Part of a robot's upper arm: it takes the turning output of the arm's twist drive and passes it on to two side plates that lead to the elbow. Distances count down the arm from the output's face.

- Output: 42 mm in diameter. Six M3 threads and two 4 mm torque pins, all on a 27 mm circle.
- A fixed ring surrounds the output down to 6 mm, with a 45 mm bore. This part turns ±90° inside and below it.
- Side plates: 7 mm thick, inner faces 70 mm apart. Each has three M4 screws, 12 mm apart, at 20.5 mm, and two 5 mm pins, 28 mm apart, at 29.5 mm. The plates carry the elbow's axis at 122 mm.
- Loads: 37 N m of twist at the peak, and about 20 N m of bending with the arm held out and 2 kg in the hand.
- The output screws must be reachable with a straight key from below.
- 40 a year.

The part has to grow from a 42 mm output to plates 70 mm apart within a short length. I mill it from one piece of 6061.

A neck, 42 mm in diameter and 7 mm long, passes through the fixed ring with 1.5 mm to spare all round. Below it, with 1 mm of air to the ring, a 68 mm disc spreads the load. Two posts, 40 mm wide, 11 mm thick and 20 mm tall, then meet the side plates. Their thickness leaves room for blind M4 threads.

A 35 mm bore from below stops 6 mm short of the output's face. It gives a straight key its way to the six screws and leaves a firm floor under their heads. The 48 mm between the posts stays open.

Pins carry the twist, so the screws only clamp. On the output each takes 37 / (2 × 0.0135) = 1,370 N, about 109 MPa in shear on the round pin and 142 on the diamond-shaped one. At the elbow the twist pushes the two side plates opposite ways, with 37 / 0.07 = 530 N each. That is 92.5 mm below their pins, so it also levers on these with 530 × 92.5 / 28 = 1,750 N a pin. Together this makes about 93 MPa in shear on the round 5 mm pin and 127 on the diamond-shaped one, less than at the output.

CAD program (build123d, mm):

```python
"""Arm head."""

import math
from functools import cache
from typing import NamedTuple
from build123d import *

PITCH = {2: 0.4, 2.5: 0.45, 3: 0.5, 4: 0.7, 5: 0.8, 6: 1, 8: 1.25}
CLEARANCE = {2: 2.4, 2.5: 2.9, 3: 3.4, 4: 4.5, 5: 5.5, 6: 6.6}
COUNTERBORE = {2.5: 5.2, 3: 6.2, 4: 8.2, 5: 9.5}
CAP = "ISO4762"
FLAT = "ISO10642"
KNEE_BEARING = "NKIA5901"
BEARINGS = {"6801": (12, 21, 5, 14.9), "6802": (15, 24, 5, 17.9), "6804": (20, 32, 7, 23.8), "6004": (20, 42, 12, 26.6), KNEE_BEARING: (12, 24, 16, 16)}  # bore, outside, width, inner ring
WAVE_GAP = 1
DOWEL = (4, 8)
HEAVY_DOWEL = (5, 12)


class Connector(NamedTuple):
    """A keyed socket and its plug, for supply, return and CAN."""
    name: str
    sold_as: str
    thick: float
    wide: float
    long: float  # the socket
    mated: float
    lead: float
    grams: int  # each half
    pins: tuple  # along its width: 48 V, return, the CAN pair; then the hole of a power pin


FLAT_XT30 = Connector("Flat bus", "XT30PW (2+2), 60 V 15 A, 30 A peak", 5.4, 13.6, 11, 20, 3.5, 2, (4, -1, -5.2, 2))  # lies on the board; leads of 2.5 mm2
XT60 = Connector("Leg bus", "XT60PB with CAN pins, 60 V 30 A, 60 A peak", 8.2, 21, 12, 22, 4.4, 5, (6.4, -0.8, -7.4, 4.4))  # stands on the board, with an elbow plug; leads of 4 mm2


class Module(NamedTuple):
    """One size of joint module. Its output face is z = 0 and its body lies toward -z."""
    name: str
    d: float  # housing
    case_d: float  # reducer
    case_length: float
    output_d: float
    output_holes: tuple  # count, circle, thread
    mount_holes: tuple
    case_screws: tuple  # count, circle, thread, length, counterbore depth
    cover_screws: tuple  # count, circle, thread, length
    stator: tuple  # outside, bore, length
    bearing: str
    tube_d: float
    board_d: float
    room: float  # over the board
    ratio: int
    rated: float  # N m: motor x ratio x 0.75 (strain wave) or 0.85 (cycloidal), or what the reducer bears, if that is less
    peak: float  # the reducer's rating for repeated peaks, to which the driver holds the motor
    speed: float  # degrees a second
    connector: Connector
    o_ring: tuple  # bore and cord, between reducer and housing
    encoder_d: float  # the output's, over the driver board

    @property
    def z(self):
        """Levels along the axis."""
        width = BEARINGS[self.bearing][2]
        front = -self.case_length - 1
        rear = front - width - self.stator[2] - 2
        board = rear - width - 4
        floor = board - BOARD_T - self.room
        return {"web": -self.case_length, "front bearing": front, "stator": front - width - 1, "rear bearing": rear + WAVE_GAP, "pilot": rear,
                "shield": rear - 2, "cover": rear - 4, "board": board, "floor": floor, "back": floor - COVER_WALL}


SMALL = Module("Small", 62, 62, 21, 42, (6, 27, 3), (4, 53, 3), (4, 56, 2.5, 20, 5), (4, 56.5, 2.5, 16), (50, 30, 12), "6801", 8, 50, 4.9, -120, 27, 37, 300, FLAT_XT30, (45, 1), 25)
LARGE = Module("Large", 120, 114, 31, 76, (8, 52, 5), (8, 130, 4), (6, 96, 4, 25, 11), (8, 114, 2.5, 12), (108, 70, 16), "6804", 14, 90, 5.9, -45, 83, 175, 360, XT60, (79, 1), 34)
BOARD_T, COVER_WALL = 1.6, 1.5
CASE_FACE = -1
CAGE_D = 68
CAGE_RING_T = 7
TWIST_Z = -90  # output face of the twist module below the hinge
CHEEK_IN = 35
CHEEK_T = 7
HUB_BODY_D = 42
HUB_BORE = 14
UPPER_ARM = 212
ARM_HEAD = (-104, -124)
ARM_HALF_DEPTH = 20
Y = Vector(0, 1, 0)
Z = Vector(0, 0, 1)
CUT = Mode.SUBTRACT
DOWN = (Align.CENTER, Align.CENTER, Align.MAX)


def polar(r, angle, centre=(0, 0)):
    return centre[0] + r * math.cos(math.radians(angle)), centre[1] + r * math.sin(math.radians(angle))


def joined(arcs):
    """A face from corners, each a point or the start, middle and end of an arc."""
    edges = []
    for here, after in zip(arcs, arcs[1:] + arcs[:1]):
        if len(here) == 3:
            edges.append(Edge.make_three_point_arc(*here))
        if (here[-1] - after[0]).length > 1e-6:
            edges.append(Edge.make_line(here[-1], after[0]))
    return Face(Wire(edges))


def outline(*corners):
    """A polygon; a third number rounds that corner."""
    points, arcs = [Vector(*c[:2]) for c in corners], []
    for k, corner in enumerate(corners):
        p = points[k]
        if len(corner) < 3:
            arcs.append((p,))
            continue
        a, b = (points[k - 1] - p).normalized(), (points[(k + 1) % len(points)] - p).normalized()
        half = math.acos(a.dot(b)) / 2
        run, rise = corner[2] / math.tan(half), corner[2] / math.sin(half) - corner[2]
        arcs.append((p + a * run, p + (a + b).normalized() * rise, p + b * run))
    return joined(arcs)


def disc(d, x=0, y=0):
    return Face(Wire.make_circle(d / 2, Plane((x, y, 0))))


def window(x0, x1, y0, y1, r=0):
    return outline(*[(x, y, r) if r else (x, y) for x, y in ((x0, y0), (x1, y0), (x1, y1), (x0, y1))])


def prism(sketch, along, start, end, mode=Mode.ADD):
    """Extrudes a sketch along "x" (drawn in y, z), "y" (drawn in x, z), "z", or the normal of a plane."""
    plane = {"x": Plane.YZ, "y": Plane.XZ, "z": Plane.XY}[along] if isinstance(along, str) else along
    way = -plane.z_dir if isinstance(along, str) and along == "y" else plane.z_dir
    extrude((plane.location * sketch).translate(way * start), amount=end - start, dir=way, mode=mode)


def frame(origin, z=Z, x=None):
    return Plane(origin, x_dir=x, z_dir=z).location


def spots(way, points):
    """Places on a face that looks along way."""
    return tuple(frame(p, way) for p in points)


def circle(count, d, z=0, start=None, way=Z):
    """A bolt circle about z, symmetric about the x axis."""
    first = 180 / count if start is None else start
    return spots(way, [(*polar(d / 2, first + 360 * k / count), z) for k in range(count)])


def holes(places, d, depth, countersink=0):
    with Locations(*places):
        Cylinder(d / 2, depth, align=DOWN, mode=CUT)
        if countersink:
            Cone(d / 2, countersink / 2, (countersink - d) / 2, align=DOWN, mode=CUT)


class Bolts(NamedTuple):
    """Like screws: places on the face that they enter, and grip, the depth at which their thread begins to hold."""
    places: tuple
    standard: str
    m: float
    length: float
    grip: float
    sink: float = 0

    @property
    def name(self):
        return f"{self.standard} M{self.m:g}x{self.length:g}"

    @property
    def head(self):
        return 0.1 if self.standard == FLAT else self.sink

    @property
    def thread(self):
        return math.ceil(2 * (self.head + self.length - self.grip + 1.6 * PITCH[self.m])) / 2

    def at(self, *frames):
        return self._replace(places=tuple(f * p for f in frames for p in self.places))

    def mouths(self):
        return [p * Pos(0, 0, -self.grip) for p in self.places]


def clear(*sets):
    """Clearance holes, with countersink or counterbore."""
    for b in sets:
        holes(b.places, CLEARANCE[b.m], b.grip + 1, round(2.24 * b.m + 0.2, 1) if b.standard == FLAT else 0)
        if b.sink:
            holes(b.places, COUNTERBORE[b.m], b.sink)


def tap(*sets, through=0):
    """Tapped holes; a blind one is drilled two pitches deeper."""
    for b in sets:
        holes([p * Pos(0, 0, 0.5) for p in b.mouths()], b.m, (through or b.thread) + 0.5)
        if not through:
            holes(b.mouths(), b.m - PITCH[b.m], b.thread + 2 * PITCH[b.m])


class Dowels(NamedTuple):
    """Like dowels: places on the joint's face, looking toward the piece that they are pushed through or that is laid on them."""
    places: tuple
    size: tuple = DOWEL

    def at(self, *frames):
        return self._replace(places=tuple(f * p for f in frames for p in self.places))

    def facing(self):
        """The same, for blind holes in the piece that is laid on them."""
        return self._replace(places=tuple(p * Rot(180, 0, 0) for p in self.places))


def dowel_seats(*sets):
    """The blind holes that dowels are pressed into; they are drilled on past the reamer."""
    for s in sets:
        d, length = s.size
        holes(s.places, d, length / 2 + 0.5)
        holes(s.places, d - 0.2, length / 2 + 1)


def output_bolts(m, standard, length, grip, sink=0):
    count, d, thread = m.output_holes
    return Bolts(circle(count, d, grip), standard, thread, length, grip, sink)


def dowel_size(m):
    return HEAVY_DOWEL if m is LARGE else DOWEL


def dowel_places(m, way=Z):
    """A dowel and a diamond pin stand between the output's screws and carry its torque."""
    return circle(2, m.output_holes[1], 0, 90 if m is LARGE else 0, way)


def dowel_holes(m, through, at=Location()):
    holes([at * place for place in dowel_places(m, -Z)], dowel_size(m)[0], through)


TWIST_MODULE = frame((0, 0, TWIST_Z), -Z, Y)
CAGE_BOTTOM = TWIST_Z - CASE_FACE - CAGE_RING_T
ARM_HEAD_BOLTS = Bolts(spots(Z, [(UPPER_ARM + ARM_HEAD[0] - 6.5, y, CHEEK_IN + CHEEK_T) for y in (-12, 0, 12)]), FLAT, 4, 14, CHEEK_T)
ARM_HEAD_DOWELS = Dowels(spots(Z, [(UPPER_ARM + ARM_HEAD[1] + 4.5, y, CHEEK_IN) for y in (-14, 14)]), HEAVY_DOWEL)
ARM_CHEEKS = [frame((0, 0, -UPPER_ARM), way, Z) for way in (Y, -Y)]
ARM_HEAD_OUTPUT_BOLTS = output_bolts(SMALL, CAP, 12, 6)


@cache
def make_arm_head():
    """z points up the arm from the shoulder's hinge; the output's face is at z = -90."""
    top, bottom = ARM_HEAD
    with BuildPart() as head:
        prism(disc(HUB_BODY_D), "z", CAGE_BOTTOM - 1, TWIST_Z)
        prism(disc(CAGE_D), "z", top, CAGE_BOTTOM - 1)
        prism(window(-ARM_HALF_DEPTH, ARM_HALF_DEPTH, -CHEEK_IN, CHEEK_IN), "z", bottom, top)
        prism(window(-CAGE_D, CAGE_D, 11 - CHEEK_IN, CHEEK_IN - 11), "z", bottom, top, CUT)
        holes([frame((0, 0, bottom), -Z)], 35, TWIST_Z - bottom - ARM_HEAD_OUTPUT_BOLTS.grip)
        holes([frame((0, 0, TWIST_Z))], HUB_BORE, 8)
        clear(ARM_HEAD_OUTPUT_BOLTS.at(TWIST_MODULE))
        dowel_holes(SMALL, ARM_HEAD_OUTPUT_BOLTS.grip, TWIST_MODULE)
        tap(ARM_HEAD_BOLTS.at(*ARM_CHEEKS))
        dowel_seats(ARM_HEAD_DOWELS.at(*ARM_CHEEKS))
    return head.part


result = make_arm_head()
```
